A rod end's ball must be held off the aluminium arm that it is bolted to, in the suspension of a sand-field rover. The arm's face lies 13 mm from the ball's centre and offers a flat 22 mm across, with a reamed 12 mm seat 5 mm deep, chamfered to 12.6 mm at its mouth, round an M8 thread. The ball is 12 mm wide. Round it sits an eye 22 mm across and 9 mm wide, with a round shank 12.5 mm thick that starts 9.5 mm from the ball's centre; eye and shank tilt 7 degrees to each side. An M8 screw, tightened to about 16 kN, passes through ball and part into the arm. The link pulls crosswise at the ball's centre with up to 1.6 kN, in both directions. The yearly need is eight.

The gap between ball and arm is 13 - 6 = 7 mm, and the part has to be narrow at one end and wide at the other. So it is a turned cone with a pilot.

The nose is 10.5 mm across with an 8.1 mm bore. A straight 22 mm sleeve would leave the tilted eye only 0.2 mm, and the tilted shank would run 1.6 mm into it; the cone clears the shank by over 1 mm. The nose has 35 mm² to carry the screw's 16 kN, or about 460 MPa, which calls for heat-treated 42CrMo4; zinc flake protects it.

The foot widens to the full 22 mm. The link's moment is 1.6 kN x 13 mm = 21 N m, while one edge of the clamped foot starts to lift only at 16 kN x (22² + 12.6²) / (8 x 22) mm = 58 N m. It also spreads the clamp force to 63 MPa on the aluminium.

A pilot, 11.97 mm across and 4 mm long, enters the reamed seat and takes the crosswise force, so the screw's thread is not loaded in shear.

CAD program (CadQuery, mm):

```python
"""Ball spacer. Its nose clears the tilting eye; its pilot takes the shear of the link's force, 1.6 kN at most, and its wide foot the moment.
Drawn from the nose's face, 6 mm from the ball's centre, with z toward the arm."""

import cadquery as cq

FIT = 0.03
EDGE = 0.5  # lead-in chamfers
ROCKER_Y = 155
ROCKER_HUB_IN = -24
LINK_Y = 118
BALL_W = 12
BALL_SPACER_NOSE, BALL_SPACER_FOOT, BALL_SPACER_PILOT, BALL_SPACER_BORE = (10.5, 1), (22, 3), (12, 4), 8.1  # diameter and length
BALL_SPACER_L = ROCKER_Y + ROCKER_HUB_IN - LINK_Y - BALL_W / 2

BALL_SPACER_END, BALL_SPACER_PILOT_R = BALL_SPACER_L + BALL_SPACER_PILOT[1], (BALL_SPACER_PILOT[0] - FIT) / 2
BALL_SPACER_SKIN = [(BALL_SPACER_NOSE[0] / 2, 0), (BALL_SPACER_NOSE[0] / 2, BALL_SPACER_NOSE[1]), (BALL_SPACER_FOOT[0] / 2, BALL_SPACER_L - BALL_SPACER_FOOT[1]), (BALL_SPACER_FOOT[0] / 2, BALL_SPACER_L),
                    (BALL_SPACER_PILOT_R, BALL_SPACER_L), (BALL_SPACER_PILOT_R, BALL_SPACER_END - EDGE), (BALL_SPACER_PILOT_R - EDGE, BALL_SPACER_END)]

result = (
    cq.Workplane("XZ")
    .polyline([*BALL_SPACER_SKIN, (BALL_SPACER_BORE / 2, BALL_SPACER_END), (BALL_SPACER_BORE / 2, 0)])
    .close()
    .revolve(360, (0, 0, 0), (0, 1, 0))
)
```
